- Job: tie a small walking robot's two hip blocks and its waist block together.
- Datum: waist axis, on the blocks' common top plane; x forward, y left, z up.
- All three blocks reach from x = -30.5 to 10.5 and are 21 mm wide, centred at y = 0 and ±29.
- Waist block: pilots for 2 mm tapping screws at x = -13.5 and -25.5, y = ±5.5. Its 18 mm round boss rises 6 mm at the origin and carries the torso floor at z = 6.
- Hip blocks: the same pilots at x = -13.5 and 5.5, each 5.5 mm to either side of the block's middle.
- The hip brackets begin at z = -36.
- The torso's front plate, from x = 14 to 15.2, has an 18 mm wide tongue at y = 0 that hangs down to z = 0.6. The chest latch behind it reaches back to x = 12, no lower than z = 1.8.
- Load: a blocked hip motor puts 1.37 N m about x or y between one hip block and the waist block.
- Two 2 mm leads run down behind each hip, at y = ±29, and need holding about 20 mm below the datum.
- Dry rooms; 1,000 a year.

The frame has to bridge three blocks and resist 1.37 N m with little height above them. At 1,000 a year I cut and bend it from 1.2 mm 5052-H32, with no dies.

A flat plate 48 mm deep would have a section modulus of 48 x 1.2² / 6 = 11.5 mm³ and bear about 119 MPa. Front and rear flanges about 25 mm deep give 2 x 1.2 x 25² / 6 = 250 mm³ by themselves, or 5.5 MPa. They go down, because at most 6 mm is free above, and end at most 29 mm below the datum, clear of the hip brackets.

The flanges are 46 mm apart inside, which leaves 2.5 mm at each end of the 41 mm blocks. The web is 80 mm wide and covers all three. An 18.5 mm hole lets the waist boss through. The round of the front bend clears the front plate's tongue by 0.4 mm. Torque about y twists the section with 3 x 1370 / (98 x 1.2²) = 29 MPa. Pairs of 3.2 mm holes in the rear flange take a cable tie at each hip.

The model, in OpenSCAD:

```openscad
// Pelvis frame. Lies on the three yaw blocks; origin on the waist axis, under the web.

$fn = 96;

SHEET = 1.2;
BEND_R = 1.2;
CLEAR = 2.4;
TIE_HOLE = 3.2;  // for a 2.5 mm cable tie
TIE_PITCH = 6.5;
// places of the blocks' screw pilots, from each block's axis
CASE_FAR = 25.5;
CASE_NEAR = 13.5;
CASE_SIDE = 5.5;
TAIL_HOLES = [for (y = [-CASE_SIDE, CASE_SIDE]) [-CASE_FAR, y]];
NEAR_HOLES = [for (y = [-CASE_SIDE, CASE_SIDE]) [-CASE_NEAR, y]];
CASE_HOLES = concat(TAIL_HOLES, NEAR_HOLES);
BLOCK_HOLES = concat(NEAR_HOLES, [for (y = [-CASE_SIDE, CASE_SIDE]) [CASE_SIDE, y]]);
HORN_D = 18;
HIP_Y = 29;
PELVIS_FRONT = 13;
PELVIS_REAR = -33;
PELVIS_HALF = HIP_Y + 11;
PELVIS_TIE = [HIP_Y, -20.5];
eps = 0.01;

// A right-angle bend along y, centred on its axis, from +x up to +z; its legs run eps into the sheets.
module fold() {
    outer = BEND_R + SHEET;
    rotate([90, 0, 0])
        linear_extrude(2 * PELVIS_HALF, center = true)
            polygon(concat(
                [[outer, -eps]],
                [for (i = [0:24]) outer * [cos(i * 90 / 24), sin(i * 90 / 24)]],
                [[-eps, outer], [-eps, BEND_R]],
                [for (i = [24:-1:0]) BEND_R * [cos(i * 90 / 24), sin(i * 90 / 24)]],
                [[BEND_R, -eps]]
            ));
}

// A flange hanging from the bend, with its lower corners rounded.
module outline(corners, r) {
    intersection() {
        offset(r = r) offset(delta = -r)
            polygon(concat([[-PELVIS_HALF, 2 * r], [PELVIS_HALF, 2 * r]], corners));
        translate([-PELVIS_HALF - 1, -50 - BEND_R])
            square([2 * PELVIS_HALF + 2, 50]);
    }
}

module dots(places, d) {
    for (p = places)
        translate(p) circle(d = d);
}

// Holes beside the bar that a cable tie goes round.
module tie_holes(at) {
    dots([for (s = [-1, 1]) at + [s * TIE_PITCH / 2, 0]], TIE_HOLE);
}

module web() {
    linear_extrude(SHEET)
        difference() {
            translate([PELVIS_REAR + BEND_R, -PELVIS_HALF])
                square([PELVIS_FRONT - PELVIS_REAR - 2 * BEND_R, 2 * PELVIS_HALF]);
            circle(HORN_D / 2 + 0.25);
            dots(CASE_HOLES, CLEAR);
            for (s = [-1, 1])
                translate([0, s * HIP_Y]) dots(BLOCK_HOLES, CLEAR);
        }
}

module front() {
    translate([PELVIS_FRONT, 0, 0])
        rotate([90, 0, 90])
            linear_extrude(SHEET)
                outline([[PELVIS_HALF, -22], [12, -29], [-12, -29], [-PELVIS_HALF, -22]], 4);
}

module rear() {
    translate([PELVIS_REAR - SHEET, 0, 0])
        rotate([90, 0, 90])
            linear_extrude(SHEET)
                difference() {
                    outline([[PELVIS_HALF, -25], [-PELVIS_HALF, -25]], 3);
                    for (s = [-1, 1])
                        tie_holes([s * PELVIS_TIE[0], PELVIS_TIE[1]]);
                }
}

union() {
    web();
    front();
    rear();
    translate([PELVIS_FRONT - BEND_R, 0, -BEND_R]) fold();
    translate([PELVIS_REAR + BEND_R, 0, -BEND_R]) mirror([1, 0, 0]) fold();
}
```
